Before bottles are lowered into a carton, its loose end flaps must be pushed outward and held there. One blade does this at each end of the carton, turning with a driven bar.

- Datum: the bar's axis. The bar is 14 mm square and 180 mm long, with two M4 threads 110 mm apart in its top face.
- The carton's inner end wall lies 45 mm inward of the axis, and its rim 139 mm below. The carton is 206 mm wide inside.
- The nearest bottle passes 4 mm inside that wall.
- A fixed plate lies 19 to 25 mm below the axis and ends 21 mm inward of it.
- The blade swings 120 degrees inward and up, at 300 degrees a second, with 1.8 N m.
- Its edge must reach below the rim, so that no bottle catches the board.
- 120 a year.

The blade has to pass the fixed plate, then slip between carton wall and bottle. One bend in 1.52 mm stainless 304 does both, laser cut and folded.

A flat strip lies on the bar and runs 30 mm inward before it turns down, so the sheet clears the plate's edge by about 10 mm. From there it slopes to 47 mm inward at its tip. The tip is 141 mm below the axis, just under 2 mm below the rim. Its outer face stays 0.5 mm inside the wall, and its inner face 2 mm from the bottle.

It is 180 mm long, like the bar, which leaves 13 mm to each side wall of the carton. The full 1.8 N m at the bend gives 1,800 / (180 x 1.52² / 6) = 26 MPa, so the thin sheet is strong enough and stays light to swing. Two 4.5 mm holes take the M4 screws.

The model, in build123d:

```python
"""End blade."""

from build123d import *

THIN = 1.52
SHEET = 1.9
STOUT = 2.28
HEAVY = 3.04
PLATE = 6.35
BEND_RADIUS = {THIN: 2, SHEET: 2, STOUT: 3, HEAVY: 4, PLATE: 8}
CLEAR = {3: 3.4, 4: 4.5, 5: 5.5, 6: 6.6, 8: 9, 10: 11, 12: 13.5, 16: 17.5}
BOTTLE = 66
BOTTLE_HEIGHT = 192
ROWS = 3
PER_ROW = 5
CARTON = (PER_ROW * BOTTLE + 8, ROWS * BOTTLE + 8, BOTTLE_HEIGHT + 3)  # inside
BOARD = 3
ROLLER_D = 50
ROLLER_Z = 620
FLAP_FRAME_Z = 960
FLAP_AXIS = 19
FLAP_OUT = (45, 85)
FLAP_BAR = 14
END_BLADE = 180
CARTON_FLOOR = ROLLER_Z + ROLLER_D / 2 + 2 * BOARD  # its upright flaps pass 8 under the flap frame
BLADE_DROP = round(FLAP_FRAME_Z + PLATE + FLAP_AXIS - CARTON_FLOOR - CARTON[2] + 2)
Z = Vector(0, 0, 1)
CUT, CENTRE = Mode.SUBTRACT, [(0, 0)]


def span(size):
    """From and to: a single number is a width about the middle."""
    return size if isinstance(size, tuple) else (-size / 2, size / 2)


def extent(ends):
    return ends[-1] - ends[0]


def rounds(d, z, points=CENTRE, plane=Plane.XY, mode=Mode.ADD):
    """Extrudes a circle at each point of the plane."""
    with BuildSketch(plane.offset(span(z)[0])) as plan:
        with Locations(*points):
            Circle(d / 2)
    extrude(plan.sketch, extent(span(z)), dir=plane.z_dir, mode=mode)


def holes(d, z, points=CENTRE, plane=Plane.XY):
    rounds(d, z, points, plane, CUT)


def prism(outline, z, r=0, plane=Plane.XY, mode=Mode.ADD):
    """Extrudes a polygon; a third number at a corner is its own radius."""
    with BuildSketch(plane.offset(span(z)[0])) as plan:
        Polygon(*[p[:2] for p in outline], align=None)
        for p in outline:
            if radius := p[2] if len(p) > 2 else r:
                fillet(plan.vertices().sort_by_distance((*p[:2], 0))[0], radius)
    extrude(plan.sketch, extent(span(z)), dir=plane.z_dir, mode=mode)


def folded(line, t, z, plane=Plane.XY):
    """Extrudes sheet that lies on the left of a line of sharp corners, with its bend radii."""
    points = [Vector(p) for p in line]
    ways = [(b - a).normalized() for a, b in zip(points, points[1:])]
    near, far, r = [], [], BEND_RADIUS[t]
    for p, a, b in zip(points, ways[:1] + ways, ways + ways[-1:]):
        q, turn = p + Z.cross(a + b) * (t / (1 + a.dot(b))), a.cross(b).Z
        radii = (0, 0) if abs(turn) < 1e-6 else (r + t, r) if turn > 0 else (r, r + t)
        near.append((p.X, p.Y, radii[0]))
        far.append((q.X, q.Y, radii[1]))
    prism(near + far[::-1], z, plane=plane)


def blade_screws(length):
    return [(x, 0) for x in span(length - 70)]


length = END_BLADE
knee = 30
out = FLAP_OUT[0]

top = FLAP_BAR / 2 + THIN
with BuildPart() as sheet:
    folded([(FLAP_BAR / 2, top), (-knee, top), (-out - 2, -BLADE_DROP)], THIN, length, Plane.YZ)
    holes(CLEAR[4], (0, top), blade_screws(length))

result = sheet.part
```
